Warmed cooling water leaves a cast brass rotary union through a side port, and 200 connectors a year are needed to join that port to the customer's 3/8 inch tube, which comes with a ferrule and a 9/16-20 compression nut. Measured from the port's face, an Rp 1/2 thread runs 13.5 mm inward; the face is a spot 23 mm wide, sunk up to 2.5 mm into the union's 57 mm round body, and outward there are 79 mm for connector, nut and tube together. It carries 2 l/min of inhibited water at little over 20 °C and up to 6 bar, is proof-tested at 10 bar, must add little to a loop that may lose 0.5 bar in all, and passes on the slight pull with which the tube keeps the union from turning.

This is a pipe thread at one end and a compression fitting at the other, with a hexagon between. I turn it from 22 mm hexagon bar, just large enough for the 21.3 mm thread. Free-cutting brass C360 machines quickly and suits the brass union in the same water.

The R 1/2 thread is tapered, so it seals in the parallel port with tape and needs no washer. It goes in about 10.5 mm. The stud is 21.5 mm long, which holds the hexagon 11 mm off the port's face and 8.5 mm clear of the round body, so a spanner can reach it. Straight behind the 14.5 mm thread, it would clear the body by only 1.5 mm.

At the outer end a cone takes the ferrule, and a 9.6 mm socket, 11 mm deep, takes the tube. The socket stops where the thread's 12.4 mm relief begins, so the relief keeps 2.65 mm of wall over the 7.1 mm bore. Water passes that bore at 33,300 / 39.6 = 840 mm/s, slow enough to cost little pressure.

The part in build123d (millimetres):

```python
"""Return adapter. Z runs outward from the stud's inner end; once screwed in, the port's face lies at about z = 10.5."""

from math import dist, radians, tan
from build123d import *

R_1_8, R_3_8, R_1_2 = (9.73, 0.907), (16.66, 1.337), (20.96, 1.814)  # pipe threads, ISO 7-1: taper R in parallel Rp
SCREWED_IN, WRENCHED = {R_1_8: 6, R_3_8: 8.5, R_1_2: 10.5}, 1.5  # in all, and of that past hand-tight
THREADED = {R_1_8: 8, R_3_8: 11, R_1_2: 14.5}  # gauge length and fitting allowance
TUBE_FITTING = (14.29, 1.27)  # 9/16-20 of a 3/8 inch compression fitting
RETURN_ADAPTER = (R_1_2, 22, 21.5, 8.5)
ADAPTER_END, ADAPTER_BORE = 13.5, 7.1


def corners(profile):
    """The profile's points, with its chamfers cut."""
    points = []
    for k, (d, z, *cut) in enumerate(profile):
        if not cut:
            points.append((d, z))
            continue
        for d1, z1, *_ in (profile[k - 1], profile[(k + 1) % len(profile)]):
            share = cut[0] / dist((d / 2, z), (d1 / 2, z1))
            points.append((d + (d1 - d) * share, z + (z1 - z) * share))
    return points


def section(profile):
    with BuildSketch(Plane.XZ, mode=Mode.PRIVATE) as half:
        Polygon(*[(d / 2, z) for d, z in corners(profile)], align=None)
    return half.sketch


def taper(thread, z):
    """Major diameter of a male pipe thread, z from its small end."""
    return thread[0] + (z - SCREWED_IN[thread] + WRENCHED) / 16


def hexagon(across_flats):
    """Trims the piece to its hexagon bar."""
    with BuildSketch(mode=Mode.PRIVATE) as bar:
        RegularPolygon(across_flats / 2, 6, major_radius=False)
    extrude(bar.sketch, amount=100, both=True, mode=Mode.INTERSECT)


def hex_rows(across_flats, start, end):
    """Profile of a hexagon's blank, chamfered at 30 degrees."""
    inner, outer = across_flats - 0.4, 1.2 * across_flats
    rise = (outer - inner) / 2 * tan(radians(30))
    return [(inner, start), (outer, start + rise), (outer, end - rise), (inner, end)]


def fitting_rows(start, end):
    """The 3/8 inch compression end: relief, thread, ferrule cone and tube socket."""
    d = TUBE_FITTING[0]
    return [(12.4, start), (12.4, start + 2.5), (d, start + 2.5), (d, end, 0.8),
            (11.8, end), (9.6, end - 3), (9.6, end - 11), (ADAPTER_BORE, end - 11)]


def adapter_profile(thread, across_flats, stud, head):
    large = taper(thread, THREADED[thread])
    return [(ADAPTER_BORE, 0), (taper(thread, 0), 0, 1.2), (large, THREADED[thread]), (large, stud),
            *hex_rows(across_flats, stud, stud + head), *fitting_rows(stud + head, stud + head + ADAPTER_END)]


def make_hose_adapter(thread, across_flats, stud, head):
    with BuildPart() as adapter:
        revolve(section(adapter_profile(thread, across_flats, stud, head)))
        hexagon(across_flats)
    return adapter.part


result = make_hose_adapter(*RETURN_ADAPTER)
```
